- Lowest crosswise member of a welded machine frame. It joins a left and a right leg and passes the machine's weight to two levelling feet.
- Datum: middle of its length, underside.
- Legs: 80 mm square tube, inner faces at ±935 mm, welded on.
- Feet: M16, in tapped plates welded under the member at ±850 mm. Each spindle can stand 64 mm above the underside.
- An air duct rests on top, 80 mm above the underside, held by two M5 screws at -675 mm, 20 mm to each side of the centreline. Only two of the four members carry it.
- Worst load: 2.3 kN on a foot, when half of the feet carry everything. The leg's axis is 125 mm further out.
- Dry workshop. 240 a year.

The member needs depth for the spindles, and a flat top and bottom. An 80 x 80 x 2 square tube in S235 gives all three, and its height matches the duct. Sawn to 1870 mm, it butts between the legs.

A foot bends it by 2300 × 0.125 = 288 N m. At the weakest section, through the foot's hole, that is about 22 MPa, so a 2 mm wall is plenty.

The 18 mm holes at ±850 mm go through the lower wall only; the spindles end inside the tube. A 2 mm wall is too thin to tap for M5, so the top has two 7.1 mm holes for rivet nuts. They are best drilled from a template after welding, so that they line up with the duct. All four members get them, which keeps it to one drawing.

The part in build123d (millimetres):

```python
"""Base member. X runs along it and Z up; the origin is on the tube's axis, 40 mm above the brief's datum."""

from build123d import *

EX, EY, EZ = Vector(1, 0, 0), Vector(0, 1, 0), Vector(0, 0, 1)
CLEAR = {3: 3.4, 4: 4.5, 5: 5.5, 6: 6.6, 8: 9, 10: 11, 14: 15.5, 16: 18}
NUT_HOLE = {4: 6.1, 5: 7.1}
SIDE_X = 975
TUBE = 80
LIGHT_WALL = 2
LEG_IN = SIDE_X - TUBE / 2
FOOT_X = 850
DUCT_SCREW_X = -675
DUCT_SCREW_Y = 20


def facing(at, way):
    return Plane(at, z_dir=way).location


def rods(d, starts, way, length, mode=Mode.ADD):
    with Locations([facing(at, way) for at in starts]):
        Cylinder(d / 2, length, align=(Align.CENTER, Align.CENTER, Align.MIN), mode=mode)


def holes(d, starts, way, depth):
    rods(d, starts, way, depth, Mode.SUBTRACT)


def prism(sketch, axis, limits, mode=Mode.ADD):
    """Extrudes a sketch of (y, z), (x, z) or (x, y) between two limits on the third axis; one number is a width about zero."""
    low, high = sorted(limits) if isinstance(limits, (tuple, list)) else (-limits / 2, limits / 2)
    plane, way = {"X": (Plane.YZ, EX), "Y": (Plane.XZ, EY), "Z": (Plane.XY, EZ)}[axis]
    extrude(sketch.moved(Pos(way * low) * plane.location), amount=high - low, dir=way, mode=mode)


def box_section(w, h, wall):
    with BuildSketch() as section:
        RectangleRounded(w, h, 2 * wall)
        RectangleRounded(w - 2 * wall, h - 2 * wall, wall, mode=Mode.SUBTRACT)
    return section.sketch


with BuildPart() as member:
    prism(box_section(TUBE, TUBE, LIGHT_WALL), "X", 2 * LEG_IN)
    holes(CLEAR[16], [(s * FOOT_X, 0, 0) for s in (-1, 1)], -EZ, TUBE)
    holes(NUT_HOLE[5], [(DUCT_SCREW_X, s * DUCT_SCREW_Y, 0) for s in (-1, 1)], EZ, TUBE)

result = member.part
```
